- Four of these hold an electronics tray above the battery of an indoor robot cart.
- The tray's underside is 140 mm above the 3 mm floor plate. The tray is 2 mm thick.
- Floor and tray each have a 4.5 mm hole on the pillar's axis. M4 x 10 screws come from below and from above.
- A frame beam runs 12 mm from the axis.
- Load: tray and units weigh about 3 kg. A fitter pushing in a plug or fuse can put 100 N on one pillar.
- The tray comes out for repair, so the joints are undone now and then.
- 1,200 a year.

The load hardly matters: 100 N on a 10 mm bar is under 2 MPa. The ends decide the diameter. A 10 mm bar leaves 3 mm of metal round an M4 thread and a broad ring to bear on the sheet round a 4.5 mm hole. It also stands 7 mm clear of the beam.

I use 6061 aluminium bar, faced to 140 mm so that all four pillars carry the tray level. Both ends are the same, so the pillar cannot go in upside down.

Each end is drilled 13 mm deep and tapped for 10. The screws reach in 7 mm through the floor and 8 mm through the tray, so neither bottoms, and the thread is long enough to be used again in aluminium. Indoors the bar needs no coating.

The model, in build123d:

```python
"""Tray pillar."""

import math
from build123d import *

STANDING = (Align.CENTER, Align.CENTER, Align.MIN)
PITCH = {3: 0.5, 4: 0.7, 5: 0.8, 6: 1, 8: 1.25, 16: 1, 19: 1}


def tan(degrees):
    return math.tan(math.radians(degrees))


SEAM_Z = 184
SHELL_T = 2.7
PILLAR_D = 10
SHEET = 3
BASE_Z = 80
BASE_TOP = BASE_Z + SHEET
BATTERY = (150, 290, 130)
GUIDE = (30, 310, 5)
BATTERY_Z = BASE_TOP + GUIDE[2]
TRAY_Z = BATTERY_Z + BATTERY[2] + GUIDE[2]
FLIP = Rot(X=180)


def rounded(plane, *corners):
    """A polygon of (u, v) or (u, v, radius) corners."""
    with BuildSketch(plane) as outline:
        with BuildLine():
            Polyline(*(corner[:2] for corner in corners), close=True)
        make_face()
        for u, v, radius in (corner for corner in corners if len(corner) == 3):
            fillet(outline.vertices().sort_by_distance((u, v, 0))[0], radius)
    return outline.sketch


def half_section(*corners):
    """(radius, z) corners, to be revolved about z."""
    return rounded(Plane.XZ, *corners)


PILLAR_L, PILLAR_TAP, PILLAR_DRILL = {"Shell pillar": SEAM_Z - SHELL_T - BASE_TOP, "Tray pillar": TRAY_Z - BASE_TOP}, 10, 13


def tapped_hole(d, tapped, drilled):
    """A blind hole from z = 0 downward; drilled is the depth of the drill's point."""
    core = (d - PITCH[d]) / 2
    with BuildPart() as hole:
        revolve(half_section((0, 0), (d / 2, 0), (d / 2, -tapped), (core, -tapped), (core, core / tan(59) - drilled), (0, -drilled)))
    return hole.part


length = PILLAR_L["Tray pillar"]

with BuildPart() as bar:
    Cylinder(PILLAR_D / 2, length, align=STANDING)
    with Locations(FLIP, Pos(Z=length)):
        add(tapped_hole(4, PILLAR_TAP, PILLAR_DRILL), mode=Mode.SUBTRACT)

result = bar.part
```
